This piece holds the top of a landing-gear leg under the frame of a 100 kg spraying drone. The same piece serves the front and rear corners on the right side, so 600 are needed a year.

Datum: the centre of four M5 threads, on a 30 mm square, in the corner block's flat underside. x points outboard, y aft, z up.
- At the rear corner, the worse one, the block supports the piece only as far aft as y = 26.
- The leg is a vertical tube, 25 mm outside with a 1.5 mm wall. Its axis is at (14, 44) and its top end at z = −6.
- An M5 bolt crosses the tube along x at z = −36.

Worst load: the aircraft stands on one skid with a full tank. That pushes up with 490 N, at the foot, which is 105 mm aft and 72 mm outboard of the datum. The leg must unbolt for repair. Expect mud, fertiliser and daily washing.

The leg stands beside the screws, so the piece is a flange with a cup at its edge. I mill both from one block of 6061-T6, which avoids a weld right at the bend, then cross-drill the bolt hole in a jig and anodise.

The flange is 8 mm thick. It bends most where the block's support ends, at y = 26: 490 N × 79 mm = 38.7 N m. The flange is about 46 mm wide there, with a section modulus of 488 mm³, so bending gives 79 MPa. Twist, 490 N × 68 mm = 33 N m, adds 38 MPa of shear: 103 MPa combined, against a yield of about 240.

The cup is 50 mm deep with a 6 mm floor, so it grips 44 mm of tube. Its 25.3 mm bore lets a coated tube slide in, and a small chamfer leads it. Two flats, 30 mm apart, give the bolt's head and nut a square seat.

The model, in CadQuery:

```python
"""Right leg socket. A flange under the corner block, and beside it the cup for the leg."""

import cadquery as cq

LEG_BORE = 25.3
LEG_SCREW = 15
LEG_OFF = (14, 44)
LEG_FLANGE, CUP_D, CUP_H, CUP_FLOOR, LEG_BOLT_Z = 8, 32, 50, 6, -36

LEG_SOCKET_SCREWS = [(x, y) for x in (-LEG_SCREW, LEG_SCREW) for y in (-LEG_SCREW, LEG_SCREW)]

edge, (x, y), r = LEG_SCREW + 6, LEG_OFF, CUP_D / 2

flange = (
    cq.Workplane("XY")
    .polyline([(-edge, -edge), (edge, -edge), (edge, 8), (x + r, y - 10), (x + r, y + r), (x - r, y + r), (-edge, edge)])
    .close()
    .extrude(-LEG_FLANGE)
    .edges("|Z").edges("<Y").fillet(6)
    .edges(cq.selectors.NearestToPointSelector((edge, 8, -LEG_FLANGE / 2))).fillet(12)
    .edges("|Z").edges(">Y").fillet(r - 0.5)
)

cup = (
    cq.Workplane("XY", origin=(x, y, 0))
    .circle(r - 0.5)
    .extrude(-CUP_H)
    .intersect(cq.Workplane("XY", origin=(x, y, 0)).rect(CUP_D - 2, CUP_D).extrude(-CUP_H))  # flats for the bolt
)

leg = cq.Workplane("XY", origin=(x, y, -CUP_H)).circle(LEG_BORE / 2).extrude(CUP_H - CUP_FLOOR)
screws = cq.Workplane("XY").pushPoints(LEG_SOCKET_SCREWS).circle(5.5 / 2).extrude(-LEG_FLANGE)
bolt = cq.Workplane("YZ", origin=(x - r, y, LEG_BOLT_Z)).circle(5.5 / 2).extrude(CUP_D)

socket = (
    flange.union(cup)
    .cut(leg)
    .faces("<Z").edges("%CIRCLE").edges(cq.selectors.RadiusNthSelector(0)).chamfer(0.5)
    .cut(screws)
    .cut(bolt)
)

result = socket
```
